Design the small gear that turns the arm of a pipe robot about its long axis. Positions count forward from the gearmotor's flange.

- Partner: a steel gear with 44 teeth, module 1.25, profile shift −0.4, from 16 to 32 mm. Centre distance 35.625 mm.
- Input: the gearhead's hexagon, 8 mm across flats, from 2.5 to 12.5 mm. It gives torque only and cannot carry side load.
- Bearings: drawn-cup needle bearings without inner rings, 14 mm bore from 3 to 15 mm and 10 mm bore from 33 to 43 mm.
- Torque: 21 Nm rated, 25 Nm at peak, both ways, at about 14 rpm.
- Greased, in dry nitrogen.
- The needles need a hard track.
- Needed: 40 a year.

The centre distance suits 57 teeth in all, so the pinion has 13. That few would be undercut, and the partner's shift of −0.4 is answered by +0.4 here, which thickens the roots. At 21 Nm and a pitch radius of 8.1 mm the teeth carry about 2.6 kN. An overhung pinion would put that into the gearhead, so this one runs between its two bearings.

Pinion and journals are one piece, hobbed from 16MnCr5 and case-hardened, since the needles run straight on the journals. The teeth are 17 mm wide and overlap the partner by half a millimetre at each end.

The rear journal is 14 mm, just under the root diameter of 14.1, so the hob runs out over it. It has room for the hexagon socket: 9.2 mm over corners leaves 2.4 mm of wall. The front journal is 10 mm. The drilling behind the socket goes 3 mm deeper for the broach's chips.

The model, in build123d:

```python
"""Roll pinion. z counts forward from the gearhead's flange. The needles run on its hardened journals."""

from math import acos, atan2, cos, degrees, hypot, pi, radians, sin, tan
from build123d import *

REAR = (1, 0, 0)
FAR = (0, 1, 0)
DOWN = (0, 0, -1)
UP = (0, 0, 1)
SIDES = (-1, 1)
HANGING = (Align.CENTER, Align.CENTER, Align.MAX)


def at(x, y, z, way=UP, turn=0):
    """A place whose z points along way; turn is counted about it from +x, or from +y where way is along x."""
    return Location(Plane((x, y, z), x_dir=FAR if abs(way[0]) == 1 else REAR, z_dir=way)) * Rot(0, 0, turn)


def polar(r, angle):
    return r * cos(radians(angle)), r * sin(radians(angle))


SNUG = 0.01
BACKLASH = 0.16
GEARHEAD_HEX, HEX_GAP, HEX_LONG = 8, 3, 10  # a gearhead gives torque only: its hexagon enters a shaft that has bearings of its own
ROLL_MODULE = 1.25
ROLL_PINION = 13
ROLL_SHIFT = 0.4
ROLL_GEAR_X = 12
ROLL_HUB = 8
ROLL_GEAR_W = 16
PLATE_X = 37
PLATE_T = 15
PINION_PLATE_X = 9
FRONT_NEEDLES, REAR_NEEDLES = (10, 14, 10), (14, 20, 12)  # HK 1010 and HK 1412, one on each side of the pinion, in seats to R6


def outline(plane, corners):
    """A face through the corners (u, v) or (u, v, c): c > 0 chamfers the corner, c < 0 rounds it."""
    with BuildSketch(plane) as sketch:
        Polygon(*[corner[:2] for corner in corners], align=None)
        for u, v, c in (corner for corner in corners if len(corner) == 3):
            vertex = sketch.vertices().sort_by_distance((u, v, 0))[0]
            chamfer(vertex, c) if c > 0 else fillet(vertex, -c)
    return sketch.sketch


def turned(*corners, mode=Mode.ADD):
    """A body of revolution about z through the corners (diameter, z) or (diameter, z, chamfer)."""
    revolve(outline(Plane.XZ, [(d / 2, *rest) for d, *rest in corners]), Axis.Z, mode=mode)


def drilled(places, d, depth):
    with Locations(*places):
        Cylinder(d / 2, depth, align=HANGING, mode=Mode.SUBTRACT)


def hex_socket(place, flats, depth):
    """Broached from a drilling that goes on for the chips."""
    with BuildSketch(Plane(place)) as sketch:
        RegularPolygon(flats / 2, 6, major_radius=False)
    extrude(sketch.sketch, -depth, mode=Mode.SUBTRACT)
    drilled([place], flats, depth + 3)


def flank(module, teeth, shift=0, backlash=BACKLASH):
    """Points (radius, angle from the tooth's middle) up one flank, as a 20 degree rack with rounded tips cuts it."""
    pitch, pressure, tip = module * teeth / 2, radians(20), 0.3 * module
    base, top, root = pitch * cos(pressure), pitch + module * (1 + shift), pitch - module * (1.25 - shift)
    half = (pi * module / 2 + 2 * shift * module * tan(pressure) - backlash) / (2 * pitch)
    depth = pitch - root - tip
    side = half * pitch + depth * tan(pressure) + tip / cos(pressure)
    points = []
    for lean in (radians(a) for a in (0, 20, 40, 55)):
        run = depth * tan(lean)
        u, v = run + tip * sin(lean), pitch - depth - tip * cos(lean)
        points.append((hypot(u, v), (side + run) / pitch - atan2(u, v)))
    start = max(base, points[-1][0] + 0.35 * module)
    for r in (start + (top - start) * k / 4 for k in range(5)):
        points.append((r, half + tan(pressure) - pressure - tan(acos(base / r)) + acos(base / r)))
    return points


def gear_face(module, teeth, shift=0, z=0, turn=0):
    """The section of a spur gear with a tooth on +x."""
    points = flank(module, teeth, shift)
    with BuildSketch(Plane.XY.offset(z)) as sketch:
        with BuildLine():
            for middle in (turn + 360 * k / teeth for k in range(teeth)):
                rising, falling = ([polar(r, middle + way * degrees(a)) for r, a in points] for way in SIDES)
                Spline(*rising)
                ThreePointArc(rising[-1], polar(points[-1][0], middle), falling[-1])
                Spline(*falling)
                Line(falling[0], polar(points[0][0], middle + 360 / teeth - degrees(points[0][1])))
        make_face()
    return sketch.sketch


PINION_TEETH_Z = PLATE_X + PLATE_T - ROLL_GEAR_X - ROLL_HUB - ROLL_GEAR_W - 0.5

rear, front, end = REAR_NEEDLES[0] - SNUG, FRONT_NEEDLES[0] - SNUG, PLATE_X + PLATE_T - PINION_PLATE_X
with BuildPart() as pinion:
    turned((0, HEX_GAP), (rear, HEX_GAP, 0.5), (rear, PINION_TEETH_Z + 1), (front, PINION_TEETH_Z + 1), (front, end, 0.5), (0, end))
    extrude(gear_face(ROLL_MODULE, ROLL_PINION, ROLL_SHIFT, PINION_TEETH_Z), ROLL_GEAR_W + 1, dir=UP)
    hex_socket(at(0, 0, HEX_GAP, DOWN), GEARHEAD_HEX, HEX_LONG)

result = pinion.part
```
